A round opening in the wrist of a robot arm gives access to a circuit board. This part closes it. Depths are from the housing's rim.

- Opening: bore Ø71.6, 12 deep, with a groove of Ø72.6 from 9.5 to 11.5 deep.
- Seal: an O-ring 71.3 × 1 lies in a pocket of Ø73, from 0.8 to 2.2 deep. Above it a cone opens to Ø73.6 at the rim.
- Rim: flat out to Ø77.
- Inside: a board of Ø60, its face 15.4 deep, with wires passing its edge.
- It must go in by hand, hold against knocks, and come out with a flat blade that doesn't touch the seal.
- Splashes and wiping, 5 to 40 °C; 3,000 a year.

PC-ABS is tough enough for knocks and springy enough to snap in, so the cap is one injection moulding without screws.

Four fingers, 8 mm wide and 1 mm thick, carry beads that spring into the groove. Each bead must bend in by 0.4 mm over about 7 mm, a strain near 1.5 × 1 × 0.4 / 7² = 1.2%. The beads are ramped both ways, so the cap also lets go when levered. Two slides in the mould form them.

The skirt is Ø71.4. With the Ø73 pocket it leaves 0.8 mm for the 1 mm cord, a squeeze of 20%. A shoulder 0.8 mm high at its root pushes the ring past the cone. Between the fingers the skirt ends in a 20° taper.

Outside, the cap is Ø75 with a 2 mm wall and a slight dome that rises to a centre disc. The blade's notch is 1 mm deep in the rim and ends outside the O-ring.

The model, in CadQuery:

```python
"""Cross cap."""

import math
import cadquery as cq

LEAD_IN = 0.5
EDGE = 0.3
CAP_PLAY = 0.1  # round a skirt
CAP_SEAL = (0.7, 1.4, 1)  # rebate's width, its depth behind the lead-in, cord
SEAL_LEAD = (0.8, 20, 0.2)  # lead-in for that O-ring (ISO 3601-2): long, degrees, radius of its edges
SNAP_GROOVE = (9.5, 2, 0.5)  # below the rim, wide, deep
SNAP_BEAD = (0.5, 0.4, 0.2)  # high, length of the ramp that holds, land
SNAP_FINGER = (8, 1)  # wide, thick
SKIRT_L = 2.8
PRY_NOTCH = (6, 1, 0.8)  # wide, deep, high; under the rim, outside the O-ring
CAP_WALL = 2
CAP_ANGLES = (45, 135, 225, 315)


def seal_shoulder(skirt):
    """The step at the root of a cap's skirt, which pushes the O-ring past the lead-in and keeps it in the rebate"""
    lead = SEAL_LEAD[0]
    return [(skirt + CAP_SEAL[0], 0), (skirt + CAP_SEAL[0], -lead), (skirt, -lead)]


def skirt_outline(skirt):
    """The outside of a snap cap's skirt and fingers; the bead has a ramp each way"""
    (below, groove, _), (high, ramp, land) = SNAP_GROOVE, SNAP_BEAD
    start = CAP_PLAY - below
    return [*seal_shoulder(skirt), (skirt, start), (skirt + high, start - ramp), (skirt + high, start - ramp - land), (skirt - 0.1, start - groove + 0.1)]


def between_fingers(skirt, end):
    """Between the fingers the skirt ends in a lead-in for the O-ring, which starts at the rebate's floor"""
    half, floor = SNAP_FINGER[0] / 2, -SEAL_LEAD[0] - CAP_SEAL[1]
    tip = skirt - (SKIRT_L + floor) * math.tan(math.radians(SEAL_LEAD[1]))
    gaps = (
        cq.Workplane("XZ")
        .polyline([(0, -SKIRT_L), (tip, -SKIRT_L), (skirt, floor), (skirt + 1, floor), (skirt + 1, end - 1), (0, end - 1)])
        .close()
        .revolve(360, (0, 0, 0), (0, 1, 0))
    )
    finger = (
        cq.Workplane("YZ")
        .workplane(offset=skirt / 2)
        .polyline([(EDGE - half, end - 1), (half - EDGE, end - 1), (half, floor), (-half, floor)])
        .close()
        .extrude(skirt)
    )
    for angle in CAP_ANGLES:
        gaps = gaps.cut(finger.rotate((0, 0, 0), (0, 0, 1), angle))
    return gaps


def pry_notch(d):
    wide, deep, high = PRY_NOTCH
    return cq.Workplane("XY", origin=(0, d / 2, 0)).box(wide, 2 * deep, high, centered=(True, True, False))


def arc_middle(start, end, slope=-0.02):
    """The middle of an arc that leaves its start at the given slope"""
    dx, dz = end[0] - start[0], end[1] - start[1]
    bulge = math.tan((math.atan(slope) - math.atan2(dz, dx)) / 2)
    return ((start[0] + end[0] - dz * bulge) / 2, (start[1] + end[1] + dx * bulge) / 2)


mouth = 71.6  # bore that takes the cap
d = 75
rim = 3
dome = 1.5
disc = 33
dimple = 7

r, top, outside = d / 2, rim + dome, mouth / 2 - CAP_PLAY
skirt = skirt_outline(outside)
inside, end = outside - SNAP_FINGER[1], skirt[-1][1]

outer = (disc / 2, top), (r - LEAD_IN, rim)
inner = (disc / 2, top - CAP_WALL), (inside - 0.25, rim - CAP_WALL)

result = (
    cq.Workplane("XZ")
    .polyline([outer[1], (r - 0.05, rim - 0.4), (r, 0), *skirt, (inside, end), inner[1]])
    .threePointArc(arc_middle(*inner), inner[0])
    .lineTo(0, top - CAP_WALL)
    .lineTo(0, top - 0.4)
    .lineTo(dimple / 2 - 0.4, top - 0.4)
    .lineTo(dimple / 2, top + EDGE)
    .lineTo(disc / 2 - 0.2, top + EDGE)
    .lineTo(*outer[0])
    .threePointArc(arc_middle(*outer), outer[1])
    .close()
    .revolve(360, (0, 0, 0), (0, 1, 0))
    .cut(between_fingers(outside, end))
    .cut(pry_notch(d))
)
```
